The tyre gives a 455 g sumo robot its grip on a smooth, often dusty ring. It sits on an aluminium barrel 24 mm in diameter and 20 mm long, between flanges 28 mm in diameter, with the axle about 16 mm above the ring. Each tyre carries about 1.4 N, and the wheel should slip on the ring at some 0.03 N m without the tyre turning on its barrel. Pupils take it off by hand to clean it or to reach a screw beneath. Yearly need: 1,200.

Grip on a smooth floor asks for a soft, clean surface, so I choose silicone of Shore A 20, which can be wiped free of dust. A plain ring is enough: 32 mm outside, 20 mm wide to fill the space between the flanges, with 0.5 mm rounded edges.

The bore is 22.8 mm, so the barrel stretches it by 5%. I estimate that this holds 0.15 N m, about five times the torque at which it slips on the ring; a test has to confirm it. No glue is needed, and the tyre still comes off by hand, as passing a flange stretches the bore by only 23%.

The wall is 4.6 mm, which keeps the flanges 2 mm clear of the ring. On the barrel the outside grows by a little under 1 mm. The ring is pressed in a two-part mould.

The part in FreeCAD (millimetres):

```python
"""Tyre. Stretched 5% on the barrel, it grips with 0.15 N m, five times what slips it on the ring."""

import FreeCAD as App
import Part
from FreeCAD import Vector

HUB_L = 22
FLANGE_T = 1
BARREL_D = 24
TYRE_D, TYRE_W, TYRE_STRETCH, TYRE_EDGE = 32, HUB_L - 2 * FLANGE_T, 1.2, 0.5

tyre = Part.makeCylinder(TYRE_D / 2, TYRE_W)
tyre = tyre.makeFillet(TYRE_EDGE, [e for e in tyre.Edges if isinstance(e.Curve, Part.Circle)])
tyre = tyre.cut(Part.makeCylinder((BARREL_D - TYRE_STRETCH) / 2, TYRE_W + 2, Vector(0, 0, -1)))

result = tyre
Part.show(result)
```
